In a small camera, this part holds an image sensor and its circuit board to a flat mounting plate and carries ground between them. Measured from the centre of its underside (x right, y to the rear), the sensor's 12.2 x 11.4 mm back is bonded below it, and two rows of leads, 11.43 mm apart and 9.2 mm long, rise 3.5 mm past it without touching, through a 0.1 mm film and a 1 mm board. M2 screws enter from below at ±(13.5, -11) and from above at ±(12.3, 10.3), posts limit it to x = ±20, the fitter must see which side is the front, and the air is clean but not dry; the shop needs 300 a year.

Laser-cut mild steel needs no dedicated cutting tool at this volume. Nickel plating stops rust and conducts everywhere, so ground needs no masked seats.

Thickness is a compromise between threads and leads. At 1.5 mm the leads stand 0.9 mm above the board for soldering; 2 mm would leave 0.4 mm. In 1.5 mm an M2 screw engages only 0.75 of its diameter. By estimate the screw still yields first, at about 930 N, with the thread stripping near 1,030 N; that is to be tested.

Two slots, 12 x 2 mm, clear the leads by about 0.9 mm at each side and leave a 9.4 mm wide land for the bond. They are wider than the sheet is thick, which suits the laser. The four M2 holes are drilled and tapped.

The 32 x 27 mm outline puts 2.5 mm between the outer hole centres and the straight edges, and 2.3 mm at the rounded corners. A notch 6.5 mm wide and 3 mm deep marks the front, though the part still fits turned round.

The model, in CadQuery:

```python
"""Sensor carrier."""

import cadquery as cq

M2 = 2
CARRIER_L, CARRIER_W, CARRIER_T, CARRIER_R = 32, 27, 1.5, 3  # M2 engages only 0.75 d in it, but the screw yields before the thread strips
CARRIER_NOTCH_W, CARRIER_NOTCH_DEPTH, NOTCH_R = 6.5, 3, 0.8
CARRIER_SCREWS = [(13.5, -11), (-13.5, 11)]
BOARD_SCREWS = [(-12.3, -10.3), (12.3, 10.3)]
LEAD_SLOT_L, LEAD_SLOT_W = 12, 2
PITCH = 1.27
CCD_ROWS = 9 * PITCH

carrier = (
    cq.Workplane("XY")
    .box(CARRIER_L, CARRIER_W, CARRIER_T, centered=(True, True, False))
    .edges("|Z")
    .fillet(CARRIER_R)
    .faces(">Z")
    .workplane(origin=(0, 0, 0))
    .moveTo(0, -CARRIER_W / 2)
    .rect(CARRIER_NOTCH_W, 2 * CARRIER_NOTCH_DEPTH)
    .cutThruAll()
)

carrier = (
    carrier.edges("|Z")
    .edges(cq.selectors.BoxSelector((-CARRIER_NOTCH_W, -CARRIER_W, -1), (CARRIER_NOTCH_W, 0, CARRIER_T + 1)))
    .fillet(NOTCH_R)
)

carrier = (
    carrier.faces(">Z")
    .workplane(origin=(0, 0, 0))
    .rarray(1, CCD_ROWS, 1, 2)
    .slot2D(LEAD_SLOT_L, LEAD_SLOT_W)
    .cutThruAll()
    .faces(">Z")
    .workplane(origin=(0, 0, 0))
    .pushPoints(CARRIER_SCREWS + BOARD_SCREWS)
    .hole(M2)
)

result = carrier
```
